- Purpose: lead two power wires out through the side of a motor's tube, protect them from the metal edge and keep out dust and ink mist.
- Datum: the tube's rear end face, z = 0, positive into the tube.
- Notch in the tube: open at z = 0, 8 mm wide, with a half-round top centred at z = 5.5. The wall there runs from radius 24.75 to 27 mm.
- Wires: two, 2.4 mm across, side by side round the tube with 3.4 mm between centres, leaving radially at z = 5.5.
- End shield: closes the notch at z = 0; its spigot fills the bore up to z = 3.
- A tie inside the motor takes the wires' pull.
- Output: 20,000 pieces a year.

The notch is open at the tube's end, so the grommet can be threaded on the wires first and is enclosed as the tube comes down. It is compression moulded in nitrile rubber, which stands oil and ink mist better than natural rubber.

Its neck fills the notch, 8 mm wide and down to z = 0, where the shield closes it. Outside, a lip 10.5 mm wide and 1 mm thick covers the edge and runs 1 mm past the tube's end, over the joint. Inside, a lip 12 mm wide and 1.5 mm thick overlaps the notch by 2 mm a side, so the grommet can't be pulled out. It starts at z = 3.2, just clear of the shield's spigot.

The holes are 2.1 mm across, 0.3 mm less than the wires, with 1.3 mm of rubber between them. Holes of 2.4 mm, the same as the wires, would leave no squeeze: the rubber wouldn't grip the wires, and a thin wire or a wide hole would open a gap to dust and ink mist. At 2.1 mm, 0.1 mm of squeeze is left even if hole and wire are each 0.1 mm off. A rounded bead stands 0.7 mm above the outer lip and lengthens the grip on the wires.

The part in FreeCAD (millimetres):

```python
"""Grommet."""

import FreeCAD as App
import Part
from FreeCAD import Vector

BODY_D = 54
REGISTER_D = 49.5
REAR_SPIGOT = 3
NOTCH_W, GROMMET_Z, GROMMET_W, GROMMET_LIP = 8, 5.5, 10.5, 1
LEAD_D, LEAD_PITCH, LEAD_SQUEEZE = 2.4, 3.4, 0.3  # each hole is narrower than its wire by the squeeze
INNER_LIP_W, INNER_LIP_T = NOTCH_W + 4, 1.5


def arch(width, foot):
    """The U of the grommet and of its notch, seen from outside the tube."""
    sides = Part.makePolygon([
        Vector(0, -width / 2, GROMMET_Z),
        Vector(0, -width / 2, foot),
        Vector(0, width / 2, foot),
        Vector(0, width / 2, GROMMET_Z),
    ])
    top = Part.Arc(
        Vector(0, width / 2, GROMMET_Z),
        Vector(0, 0, GROMMET_Z + width / 2),
        Vector(0, -width / 2, GROMMET_Z),
    )
    return Part.Face(Part.Wire(sides.Edges + [top.toShape()]))


def band(inner, outer, width, foot):
    """A U-shaped patch of the grommet between two radii of the tube."""
    base = Vector(0, 0, -BODY_D / 2)
    tube = Part.makeCylinder(outer, BODY_D, base).cut(Part.makeCylinder(inner, BODY_D, base))
    tube.rotate(Vector(0, 0, 0), Vector(0, 0, 1), 180)  # keeps the seam away from the patch
    return arch(width, foot).extrude(Vector(BODY_D, 0, 0)).common(tube)


outer, bore = BODY_D / 2, REGISTER_D / 2
grommet = band(outer, outer + GROMMET_LIP, GROMMET_W, -GROMMET_LIP)
grommet = grommet.fuse(band(bore, outer, NOTCH_W, 0)).removeSplitter()
grommet = grommet.fuse(band(bore - INNER_LIP_T, bore, INNER_LIP_W, REAR_SPIGOT + 0.2)).removeSplitter()

# the bead round the leads
r = 7 / 2
y = 8.6 / 2 - r
low, high = GROMMET_Z - r, GROMMET_Z + r
slot = Part.Wire([
    Part.LineSegment(Vector(outer, -y, low), Vector(outer, y, low)).toShape(),
    Part.Arc(Vector(outer, y, low), Vector(outer, y + r, GROMMET_Z), Vector(outer, y, high)).toShape(),
    Part.LineSegment(Vector(outer, y, high), Vector(outer, -y, high)).toShape(),
    Part.Arc(Vector(outer, -y, high), Vector(outer, -y - r, GROMMET_Z), Vector(outer, -y, low)).toShape(),
])
bead = Part.Face(slot).extrude(Vector(GROMMET_LIP + 0.7, 0, 0))
bead_top = outer + GROMMET_LIP + 0.7
bead = bead.makeFillet(0.6, [e for e in bead.Edges if e.CenterOfMass.x > bead_top - 0.001])
grommet = grommet.fuse(bead).removeSplitter()

for lead_y in (LEAD_PITCH / 2, -LEAD_PITCH / 2):
    hole = Part.makeCylinder(
        (LEAD_D - LEAD_SQUEEZE) / 2, BODY_D, Vector(0, lead_y, GROMMET_Z), Vector(1, 0, 0)
    )
    grommet = grommet.cut(hole)

result = grommet.removeSplitter()
Part.show(result)
```
